The coater's door is drawn shut by a hand knob on an M10 stud. The stud is hinged on the chamber and swings in from the side. The door needs a lug for the knob to press on.

Measure x outward from the door's right edge, z forward from the sealing plane, and heights from the door's middle. The edge is 15 mm thick and has M5 threads at heights ±46, z 7.5. With the latch shut, the stud stands at x 23, height 0, square to the door. The knob's nose is 24 mm across and bears at z 15. The stud's fork on the chamber comes forward to z 0 and must not be touched, or the door won't close.

A firm hand gives about 3 N m, which is 3 / (0.2 × 0.010) = 1,500 N on the stud. The knob is loosened, not removed, to open the door. 40 a year.

The stud has to leave sideways, so the lug has a slot that is open outward. It is 16 mm wide, which gives the M10 stud 3 mm on each side and still leaves the 24 mm nose 4 mm of support on either flank.

The lug is 14 mm thick and lies from 1 to 15 mm ahead of the sealing plane. That 1 mm keeps it off the fork, so the door itself meets the chamber first.

At the door's edge, less the two screw holes, the knob's force gives 1,500 × 23 / (97 × 14² / 6) = 11 MPa. It also pries at the screws, with about 1,500 × 23 / (2 × 6.5) = 2,650 N each, which M5 stainless screws bear.

The foot is 108 mm high, but beyond 17 mm the lug narrows to 78 mm. The sunk screw heads then lie in the open for a key. It is milled from 304 flat bar, which needs no coating for the knob to wear away.

CAD program (CadQuery, mm):

```python
"""Latch lug."""

import cadquery as cq

DOOR_T = 15
FORK_HIGH = 78
LUG_HIGH = 108
CLEAR = {2: 2.4, 3: 3.4, 4: 4.5, 5: 5.5, 6: 6.6, 8: 9}

LUG_SCREW = 46

lug = cq.Workplane("XY", origin=(0, 0, 1)).box(
    17, LUG_HIGH, DOOR_T - 1, centered=(False, True, False)
)
fork = cq.Workplane("XY", origin=(17, 0, 1)).box(
    39 - 17, FORK_HIGH, DOOR_T - 1, centered=(False, True, False)
)
slot = (
    cq.Workplane("XY", origin=(14, 0, 0))
    .box(60 - 14, 16, DOOR_T, centered=(False, True, False))
    .edges("|Z")
    .fillet(6)
)

screws = [(s * LUG_SCREW, DOOR_T / 2) for s in (-1, 1)]

result = (
    lug.union(fork)
    .cut(slot)
    .copyWorkplane(cq.Workplane("YZ", origin=(17, 0, 0)))
    .pushPoints(screws)
    .cboreHole(CLEAR[5], 9.5, 17 - 12)
)
```
